An electrician must be able to release a switch box's door interlock from outside with a flat screwdriver. This spindle passes the turn, 20 degrees, to an arm inside the door. Depths count from the door's inner face.
- Door: a 10 mm hole on the spindle's axis. The spindle must not come out through it.
- Bracket: a 3 mm plate with an 8.2 mm bore, from depth 9.6 to 12.6, in which the spindle turns.
- Two M8 washers, 16 mm across and 1.6 mm thick each, lie between bracket and arm.
- Arm: 4 mm thick, front face at depth 16, with a 6 mm bore. It must turn with the spindle and can be reached from behind.
- If somebody tugs at the locked door, the catch pushes the arm rearward with 309 N, 34 mm off the axis.
- Dry indoor air. Yearly need: 1,000.

The spindle is turned in three steps, so each neighbour finds its own shoulder.

The head is 12 mm across and 8.4 mm long. It can pass neither the door's 10 mm hole nor the bracket's bore, and it starts 1 mm behind the door, within easy reach of a screwdriver. Its slot is milled 2 mm wide and 2 mm deep.

The 7.9 mm shank has 0.3 mm of play in the bore. It is 6.6 mm long: 3 for the bracket, 3.2 for the washers and 0.4 to turn freely. The 5.95 mm end fills the arm's bore and finishes flush for the weld.

The tug levers the head against the bracket with 309 x (34 + 8) / (8 + 6) = 927 N, 6 mm off the axis. In the thin end that makes 927 x 6 / 20.7 = 269 N/mm² of bending and 33 of tension, about 300 in all. S355 stands that; S235 would yield. Zinc plating keeps off rust.

The model, in CadQuery:

```python
"""Override spindle. z runs rearward from the back of the head, which lies at depth 9.4."""

import cadquery as cq


def turned(steps):
    """A round piece of (diameter, from, to) steps along z."""
    body = cq.Workplane("XY")
    for d, start, end in steps:
        step = cq.Workplane("XY", origin=(0, 0, start)).circle(d / 2).extrude(end - start)
        body = body.add(step)
    return body.combine()


SPINDLE = [(12, -8.4, 0), (7.9, 0, 6.6), (5.95, 6.6, 10.6)]

# screwdriver slot
slot = cq.Workplane("XY", origin=(0, 0, SPINDLE[0][1])).box(14, 2, 4)

result = turned(SPINDLE).cut(slot)
```
